Cuff of a leg brace, shaped to each wearer's scanned thigh; 200 a year. Datum: outer knee hinge; x back, y inward, z up (mm).

- Metal frame, 6 thick, enters from above: hoop behind the thigh at z 87–119, rolled to 48 inside; arms 16.5 wide up to z 200 outside, 212 inside. It carries the knee's moment.
- Uprights lie directly on the frame from outside: 20 × 6 at x −16 up to z 200; 16 × 4 inside up to about z 113.
- Battery case 57 × 87, centred at (−5, 8.5, 267), turned 12°; two M3 screws, 30 below and 34 above centre. A leather cable covering, 63 × 33, is bonded on below it, 62.5 under the battery's centre.
- Rear band: three M3 screws, 16 apart, in each wing, near z 269 outside and 225 inside. They draw a metal batten, 9 × 42 × 3, onto the band from the leg's side. It pulls back with 630 N in all.
- Three straps: tabs 42 wide, on 5 mm posts outside at z 87, 173 and 270; the other ends on like posts inside at z 89, 159 and 255.
- Sweat, rain; worn over padding.

Every thigh differs, so the shell is printed in PA12 powder straight from the scan, without a mould. The frame takes the knee's moment; the shell spreads pressure, holds fittings and passes the band's pull down to the frame.

The wall is 2.2 mm, with a 1.6 mm skin over the frame. The frame slides down into a pocket with 0.4 mm beside it for adhesive. Across the back the shell follows the leg and stands up to 5 mm off the hoop, so the bond is at the sides. Windows let both uprights lie metal on metal.

Above the frame the outer wing is 99 mm wide. Half the band's pull, 315 N at 69 mm above the frame, bends it in its own plane: 21,700 / (1.6 × 99² / 6) = 8 MPa, which nylon bears for long.

A hollowed plinth makes a flat, turned seat for the battery, with two 4 mm holes for threaded inserts. The band's screws go in from outside, and the strap screws' heads are sunk into the shell from within, so that hardly any screw stands out toward the leg. The front stays open for the straps.

CAD program (FreeCAD, mm):

```python
"""Thigh shell."""

import FreeCAD as App
import Part
from FreeCAD import Vector
from math import cos, pi, radians, sin, tan

FOLLOWER_Y = 168
BAR_Y = 8.5
UPPER_BAR_X = -16
SEAT_END = 14
BATTERY_AT, BATTERY_TURN, BATTERY_LEAN = (-5, 8.5, 267), 12, 1.5
CASE_SCREWS = ((0, -30), (0, 34))
PLINTH_HOLLOWS = (-26.5, -4, -41, 39), (4, 26, -41, 39), (-28, 1, -64, -50), (7, 23, -75, -50)  # under battery and covering
THIGH_ROWS = ((30, -104, 41, 20.5, 162, 2.8), (70, -110, 45, 19.5, 166, 2.8), (120, -115, 52, 18, 171, 2.7),
              (170, -119, 59, 15.5, 176, 2.5), (220, -123, 66, 12.5, 180, 2.35), (270, -126, 73, 9.5, 184, 2.25),
              (320, -128, 79, 7, 187, 2.2))
THIGH_WALL = 2.2
BOND = 0.4
HOOP_FULLNESS = {70: 3.6, 120: 3.2}  # in these rows the back is fuller on the outer side, over the frame's hoop
HOOP_X, HOOP_Z, HOOP_R, HOOP_H, HOOP_T, HOOP_SKIN = -9.5, 103, 48, 32, 6, (0.1, 1.7)  # the skin's two faces, from the frame
ARM_W = 16.5
THIGH_HEM = ((-36, 42, 30), (-3, 41, 40), (20, 49, 60), (40.5, 64, 10), (46, 70.5), (90, 70.5), (90, 120))
THIGH_OUTER_TRIM = (*THIGH_HEM, (36.5, 120, 8), (38, 190, 100), (42, 222, 15), (47.5, 231, 15), (53, 305, 6), (-42, 317, 14),
                    (-59, 225, 200), (-66, 62, 22))
THIGH_INNER_TRIM = (*THIGH_HEM, (30, 120, 14), (33, 180, 20), (41, 192, 10), (49, 254, 8), (-90, 288, 16), (-79, 170, 200),
                    (-74, 62, 22))
BAR, INNER_BAR = (20, 6), (16, 4)
BAR_START = SEAT_END + 0.4
BARS = {
    "upper": ((186, 0, 0),),
    "inner upper": ((40, 6, 6), (58, 0, 0)),
}
BAR_SWEEPS = {"inner upper": ((33, 0), (63, 8))}
FOLLOWER_BAR_X = -10
SOFT_T = 1.5
TAB_W = 42
LOOP_R = 1.6
TAB_TAIL = 14
TAB_REACH = 27
BUCKLE_L = 50
POST_D = 5
POST_GRIP = 5.5
POST_BOSS = 24  # under each tab of the thigh
STRAP_LEAD, STRAP_END, LADDER_TURN = 26, 25, 36
STRAPS = {
    "top": ((-49.5, 11, 269.5), (-2.4, -18, 165.4), 17, ((40, 77.5), (47.1, 82))),
    "middle": ((-46, 15.2, 173), (-3.1, -20, 165.6), 19, ((44, 69), (45.9, 77.5))),
    "low": ((-44.5, 18.3, 86.5), (1.2, -1, 164.4), 22, ((50, 60), (33, 84.5))),
}
THIGH_STRAPS = ("top", "middle", "low")
BAND_R = 83
BATTEN_LAND = (12, 46, 3.5)
BATTEN_ANGLE = 74
BATTEN_HEIGHTS = {-1: 16, 1: -28}
BATTEN_HOLES = [(0, 16 * k) for k in (-1, 0, 1)]
BAND_AT = ((69, 96.4, 245), (-0.5, 7.4, 0))
CLEARANCE = {2.2: 2.6, 2.5: 2.9, 3: 3.4, 4: 4.5, 5: 5.5}


def shift(x, y, z):
    return App.Placement(Vector(x, y, z), App.Rotation())


def turn(x, y, z):
    """Turns about x, then about the new y, then about the new z."""
    rotation = App.Rotation(Vector(1, 0, 0), x) * App.Rotation(Vector(0, 1, 0), y) * App.Rotation(Vector(0, 0, 1), z)
    return App.Placement(Vector(0, 0, 0), rotation)


PLINTH = shift(*BATTERY_AT) * turn(0, 0, BATTERY_TURN) * turn(0, BATTERY_LEAN, 0)
OUT, IN = turn(90, 0, 0), turn(-90, 0, 0)  # turn +z to the outer and to the inner side
RISING = App.Placement(Vector(0, 0, 0), App.Rotation(Vector(0, 0, 1), Vector(1, 0, 0), Vector(0, 1, 0), "ZXY"))
BAR_FRAMES = {
    "upper": shift(UPPER_BAR_X, BAR_Y, BAR_START) * RISING,
    "inner upper": shift(FOLLOWER_BAR_X, FOLLOWER_Y - INNER_BAR[1], BAR_START) * RISING,
}
# a rolled pad with its back toward +x
LINING = App.Placement(Vector(0, 0, 0), App.Rotation(Vector(0, -1, 0), Vector(0, 0, 1), Vector(-1, 0, 0), "ZXY"))
BAND = shift(*BAND_AT[0]) * turn(*BAND_AT[1]) * LINING


def stations(path, t):
    """Frames on the underside of a bent strip: its start, then start, middle and end of each bend, then its end."""
    frames = [App.Placement()]
    for length, angle, radius in path:
        start = frames[-1] * shift(length, 0, 0)
        frames.append(start)
        centre = radius + t if angle > 0 else -radius
        if angle:
            for f in (0.5, 1):
                frames.append(start * shift(0, 0, centre) * turn(0, -angle * f, 0) * shift(0, 0, -centre))
    return frames


def fold(lead, tail):
    """A strip runs lead to a buckle's bar, round it, and tail back on itself."""
    slope, ease = radians(30), 3
    ramp = (2 * LOOP_R - 0.05 - (LOOP_R + ease + SOFT_T) * (1 - cos(slope))) / sin(slope)
    return (lead, 210, LOOP_R), (ramp, -30, ease), (tail - (LOOP_R + ease + SOFT_T) * sin(slope) - ramp * cos(slope), 0, 0)


def strap_path(name):
    """From the doubled end under the inner post round the front of the leg, through the buckle, and back on itself."""
    (near, near_r), (far, far_r) = STRAPS[name][3]
    (_, *loop), (ramp, *ease), (end, *_) = fold(STRAP_END, STRAP_END)
    tail = end + STRAP_LEAD - STRAP_END, near - 1, near_r + SOFT_T + 0.05  # some 80 long
    return (end, *ease), (ramp, *loop), (STRAP_END, -far, far_r), (3, -near, near_r), (STRAP_LEAD, *loop), (ramp, *ease), tail, (2, 0, 0)


def tab_seat(name):
    return shift(*STRAPS[name][0]) * turn(*STRAPS[name][1]) * IN


def buckle_frame(name):
    return tab_seat(name) * shift(TAB_REACH, 0, SOFT_T + LOOP_R) * turn(0, STRAPS[name][2], 0)


def strap_frame(name):
    at_bar = buckle_frame(name) * shift(BUCKLE_L, 0, 0) * turn(0, LADDER_TURN, 180) * shift(0, 0, -SOFT_T - LOOP_R)
    return at_bar * stations(strap_path(name), SOFT_T)[13].inverse()


def strap_seat(name):
    return strap_frame(name) * stations(strap_path(name), SOFT_T)[6] * shift(STRAP_END / 2, 0, 0)


def bar_size(name):
    return INNER_BAR if "inner" in name else BAR


def bar_offset(name, x):
    """How far a bar has curved aside at a distance along it."""
    sweep = (0, 0), *BAR_SWEEPS.get(name, ())
    return -sum((y1 - y0) * min(max((x - x0) / (x1 - x0), 0), 1) for (x0, y0), (x1, y1) in zip(sweep, sweep[1:]))


def bar_end(name):
    """The middle of a bar's far end, on its underside, in the bar's own frame."""
    end = stations(BARS[name], bar_size(name)[1])[-1]
    return end * shift(0, bar_offset(name, end.Base.x), 0)


def hoop_axis(side):
    """The axis of the hoop's outer (-1) or inner (1) roll, at half its height; the inner one leans as its bar does."""
    if side < 0:
        return shift(HOOP_X, BAR_Y + BAR[1] + HOOP_T + HOOP_R, HOOP_Z)
    lean, end = BARS["inner upper"][0][1], (BAR_FRAMES["inner upper"] * bar_end("inner upper")).Base
    y = end.y + (HOOP_Z - end.z) * tan(radians(lean)) - (HOOP_T + HOOP_R) / cos(radians(lean))
    return shift(HOOP_X, y, HOOP_Z) * turn(-lean, 0, 0)


def batten_seat(side):
    """The middle of a batten's land, behind the rear band; z points to the leg, and y along the batten."""
    return BAND * shift(0, BATTEN_HEIGHTS[side], BAND_R) * turn(0, side * BATTEN_ANGLE, 0) * shift(0, 0, -BAND_R)


def band_screws():
    """Heads of the countersunk screws that draw the battens to the shell."""
    return [batten_seat(side) * shift(*hole, -BATTEN_LAND[2]) * turn(180, 0, 0) for side in (-1, 1) for hole in BATTEN_HOLES]


def outline(*corners):
    """A face in (x, y) through corners (u, v) or (u, v, radius)."""
    points = [Vector(corner[0], corner[1], 0) for corner in corners]
    arcs, ends = [], []
    for k, corner in enumerate(corners):
        point = points[k]
        if len(corner) == 2:
            ends.append((point, point))
            continue
        radius = corner[2]
        before = (points[k - 1] - point).normalize()
        after = (points[(k + 1) % len(points)] - point).normalize()
        half = before.getAngle(after) / 2
        start = point + before * (radius / tan(half))
        end = point + after * (radius / tan(half))
        middle = point + (before + after).normalize() * (radius / sin(half) - radius)
        arcs.append(Part.Arc(start, middle, end).toShape())
        ends.append((start, end))
    lines = [Part.LineSegment(ends[k - 1][1], ends[k][0]).toShape() for k in range(len(ends))]
    return Part.Face(Part.Wire(Part.sortEdges(lines + arcs)[0]))


def patch(u0, u1, v0, v1, *radius):
    return outline((u0, v0, *radius), (u1, v0, *radius), (u1, v1, *radius), (u0, v1, *radius))


def centred(width, height, *radius):
    return patch(-width / 2, width / 2, -height / 2, height / 2, *radius)


def discs(d, y0, y1, centres, frame):
    """Cylinders from y0 to y1, about centres in (x, z)."""
    return [Part.makeCylinder(d / 2, y1 - y0, Vector(x, y0, z), Vector(0, 1, 0)).transformed(frame.toMatrix())
            for x, z in centres]


def upward(face, z0, z1, frame=App.Placement()):
    """Extrudes a face in (x, y) from z0 to z1."""
    solid = face.translated(Vector(0, 0, z0)).extrude(Vector(0, 0, z1 - z0))
    return solid.transformed(frame.toMatrix())


def across(face, y0, y1, frame=App.Placement()):
    """Extrudes a face, its (x, y) turned to (x, z), from y0 to y1."""
    return upward(face, -y1, -y0, frame * OUT)


def spun(*points, frame):
    """Revolves a closed profile of (diameter, z) about the frame's z."""
    profile = [Vector(d / 2, 0, z) for d, z in points]
    face = Part.Face(Part.makePolygon(profile + profile[:1]))
    return face.revolve(Vector(0, 0, 0), Vector(0, 0, 1), 360).transformed(frame.toMatrix())


def countersunk(frame, d, depth, above=0.5):
    """Seat of an ISO 10642 screw whose head's face lies at the frame."""
    head, hole = 2.24 * d, CLEARANCE[d]
    return spun((0, above), (head, above), (head, 0), (hole, (hole - head) / 2), (hole, -depth), (0, -depth), frame=frame)


def strip(path, t):
    """The edge view (x, z) of a bent strip."""
    frames = stations(path, t)
    sides = []
    for h in (0, t):
        points = [frame.multVec(Vector(0, 0, h)) for frame in frames]
        sides.append([Vector(p.x, p.z, 0) for p in points])
    edges = []
    for side in sides:
        for k in range(0, len(side), 3):
            edges.append(Part.LineSegment(side[k], side[k + 1]).toShape())
            if k + 2 < len(side):
                edges.append(Part.Arc(*side[k + 1:k + 4]).toShape())
    for k in (0, -1):
        edges.append(Part.LineSegment(sides[0][k], sides[1][k]).toShape())
    return Part.Face(Part.Wire(Part.sortEdges(edges)[0]))


def leg_section(row, wall):
    z, front, back, outer, inner, fullness = row
    points = []
    for k in range(48):
        c, s = -cos(k * pi / 24), -sin(k * pi / 24)
        power = 2 + ((HOOP_FULLNESS.get(z, fullness) if s < 0 else fullness) - 2) * min(max(0.5 + 1.5 * c, 0), 1)
        r = (abs(c) ** power + abs(s) ** power) ** (-1 / power)
        x = (front + back) / 2 + ((back - front) / 2 - wall) * r * c
        y = (outer + inner) / 2 + ((inner - outer) / 2 - wall) * r * s
        points.append(Vector(x, y, z))
    curve = Part.BSplineCurve()
    curve.interpolate(Points=points, PeriodicFlag=True, Parameters=[float(k) for k in range(49)])
    return Part.Wire([curve.toShape()])


def leg(rows, wall=0):
    """The leg's form, to the outside of the shell or one wall less."""
    return Part.makeLoft([leg_section(row, wall) for row in rows], True, False, False, 8)


def post_lands(names):
    return [spun((0, 0), (14, 0), (24, -7), (0, -7), frame=seat)
            for name in names for seat in (tab_seat(name), strap_seat(name))]


def post_holes(names):
    floor = 2 * SOFT_T - POST_GRIP
    return [spun((0, 1), (POST_D + 0.2, 1), (POST_D + 0.2, floor), (10.5, floor), (10.5, floor - 7), (0, floor - 7), frame=seat)
            for name in names for seat in (tab_seat(name), strap_seat(name))]


def hoop_plan(side, radius, front):
    """What lies within one side of the hoop, seen along its roll."""
    return outline((radius, -40 * side), (radius, side * radius, radius), (-front, side * radius), (-front, -40 * side))


def bar_plan(name):
    """Corners of a bar's outline, seen square to its first straight."""
    half, end = bar_size(name)[0] / 2, bar_end(name).Base
    middle = [(0, 0, 3.5), *[(x, -y, 60) for x, y in BAR_SWEEPS.get(name, ())], (end.x, end.y, 8 if name == "upper" else 3.5)]
    return [(x, y - side * half, r) for side in (1, -1) for x, y, r in middle[::side]]


inside, outside = (HOOP_R + HOOP_T + face for face in HOOP_SKIN)

# plinth for battery and cable covering
foot = patch(-33, 31, -79.5, 42, 5).OuterWire.transformed((PLINTH * OUT).toMatrix())
top = patch(-45, 41, -84, 44, 12).OuterWire.transformed((PLINTH * shift(0, 16, 0) * OUT).toMatrix())
shell = Part.makeLoft([foot, top], True, True)
shell = shell.cut([across(patch(*hollow, 4), 0, 16, PLINTH) for hollow in PLINTH_HOLLOWS])

shell = shell.fuse(leg(THIGH_ROWS))
shell = shell.fuse(post_lands(THIGH_STRAPS))
for side in (-1, 1):  # the skin over the frame, which slides down into it and is bonded
    shell = shell.fuse(upward(hoop_plan(side, outside, ARM_W + 3), -HOOP_H / 2 - THIGH_WALL, 200, hoop_axis(side)))
shell = shell.cut(leg(THIGH_ROWS, THIGH_WALL))
for side in (-1, 1):
    shell = shell.cut(upward(hoop_plan(side, inside, ARM_W + BOND), -HOOP_H / 2 - BOND, 250, hoop_axis(side)))
    land = centred(*BATTEN_LAND[:2], 3)
    shell = shell.fuse(upward(land, -BATTEN_LAND[2], 0, batten_seat(side)))
    shell = shell.cut(upward(land, 0, BATTEN_LAND[2], batten_seat(side)))
shell = shell.fuse(discs(9, 0, 4, CASE_SCREWS, PLINTH))

trim = across(outline(*THIGH_OUTER_TRIM), -20, 100).fuse(across(outline(*THIGH_INNER_TRIM), 100, 210)).removeSplitter()
shell = shell.common(trim)

for name, low in (("upper", -10), ("inner upper", 0)):  # windows through which the bars lie on the frame
    window = across(strip(BARS[name], bar_size(name)[1] - low), -30, 30, BAR_FRAMES[name] * shift(BOND, 0, low))
    plan = outline(*bar_plan(name)).makeOffset2D(BOND)
    shell = shell.cut(window.common(upward(plan, -20, 20, BAR_FRAMES[name])))
shell = shell.cut([countersunk(head, 3, BATTEN_LAND[2] + 1, above=4) for head in band_screws()])
for name in THIGH_STRAPS:
    low = 2 * SOFT_T - POST_GRIP - 0.7
    boss = Part.makeCylinder(POST_BOSS / 2, -low, Vector(0, 0, low))
    shell = shell.fuse(boss.transformed(tab_seat(name).toMatrix()))
    tab = patch(-TAB_TAIL - 0.7, TAB_REACH, -TAB_W / 2 - 0.7, TAB_W / 2 + 0.7)
    shell = shell.cut(upward(tab, 0, 20, tab_seat(name)))
shell = shell.cut(post_holes(THIGH_STRAPS))
shell = shell.cut(discs(4, -1, 14, CASE_SCREWS, PLINTH))

result = shell.removeSplitter()
Part.show(result)
```
